An operator at a tailstock presses a centre into heavy work from a small panel. This piece carries its controls and closes the opening behind them.

1. The opening is 210 mm wide and 195 mm high, in an upright plate.
2. From its centre, M5 threads lie 117 mm to each side and 109.5 mm up and down.
3. It carries a green button, a red stop button and a spring-return selector. All are standard 22 mm devices with 30 mm heads, held by nuts from behind.
4. Drawing the centre back takes two hands, one on green and one on the selector. Gloves are worn.
5. The plate is 290 mm wide.
6. Metal dust; twenty a year.

Three devices and a cover need no more than a flat sheet. I use 2 mm DC01, cut by laser with every hole in the same pass, then powder coated. Nothing is folded, because the plate behind backs the rim.

The panel is 254 by 239 mm, so it laps the opening by 22 mm all round, and four M5 screws hold it. The device holes are 22.5 mm, the standard size.

Green and red sit side by side, 84 mm apart, so a glove does not press both. The selector is on the centre line, 47 mm lower, where the second hand comes to it from below. But it is only 63 mm from green, with 33 mm between their heads, so one hand can work both. ISO 13851 asks for at least 260 mm clear between two-hand controls. With 30 mm heads that is 290 mm between centres, and the opening measures only 287 mm from corner to corner, so no two places on this panel will do. I therefore ask the tailstock's designer for a second green button, facing up in a box 70 mm square and 60 mm high, on top of the barrel that holds the centre. The barrel's top is 1,000 mm from the floor and the selector's head reaches up to 771 mm, which leaves 1,060 - 771 = 289 mm clear. I also ask that the centre draw back only while that button and the selector are both held, and that the panel's own green only press it in. Until both are done, the tailstock must not be used. The sheet keeps its three holes. All three lie inside the opening with room for their nuts, so the panel can be wired on the bench and fitted complete.

The model, in build123d:

```python
"""Button panel, front face up. x runs from its middle and y up from the floor, so the opening's centre is at y = 732.5."""

from types import SimpleNamespace as Sizes
from build123d import *

def grid(us, vs):
    return [(u, v) for u in us for v in vs]


def both(*sizes):
    return [side * size for size in sizes for side in (-1, 1)]


CLEAR = {3: 3.4, 4: 4.5, 5: 5.5, 6: 6.6, 8: 9, 10: 11, 12: 13.5, 16: 17.5, 20: 22}  # ISO 273, medium
SHEET = 2
PANEL = Sizes(half=127, low=613, high=852, buttons=grid(both(42), [803]), selector=(0, 756), screws=grid(both(117), (623, 842)))
ADD, CUT = Mode.ADD, Mode.SUBTRACT
CENTRE = [(0, 0)]
ON_Z = Plane.XY


def outline(points):
    """A polygon; a third number rounds that corner."""
    with BuildSketch(mode=Mode.PRIVATE) as s:
        corners = [tuple(p[:2]) for p in points]
        area = sum(a[0] * b[1] - a[1] * b[0] for a, b in zip(corners, corners[1:] + corners[:1]))
        Polygon(*(corners if area > 0 else corners[::-1]), align=None)
        for u, v, radius in (p for p in points if len(p) == 3 and p[2]):
            fillet(s.vertices().sort_by_distance((u, v, 0))[0], radius)
    return s.sketch


def rect(u0, u1, v0, v1, r=0):
    return outline([(u0, v0, r), (u1, v0, r), (u1, v1, r), (u0, v1, r)])


def circles(d, at=CENTRE):
    with BuildSketch(mode=Mode.PRIVATE) as s:
        with Locations(*at):
            Circle(d / 2)
    return s.sketch


def pad(sketch, z0, z1, on=ON_Z, mode=ADD):
    extrude(on.offset(min(z0, z1)) * sketch, abs(z1 - z0), dir=on.z_dir, mode=mode)


def pocket(sketch, z0, z1, on=ON_Z):
    pad(sketch, z0, z1, on, CUT)


def bore(d, z0, z1, at=CENTRE, on=ON_Z):
    pocket(circles(d, at), z0, z1, on)


with BuildPart() as p:
    pad(rect(-PANEL.half, PANEL.half, PANEL.low, PANEL.high, 3), 0, SHEET)
    bore(CLEAR[5], 0, SHEET, PANEL.screws)
    bore(22.5, 0, SHEET, [*PANEL.buttons, PANEL.selector])  # IEC 60947-5-1, 22 mm

result = p.part
```
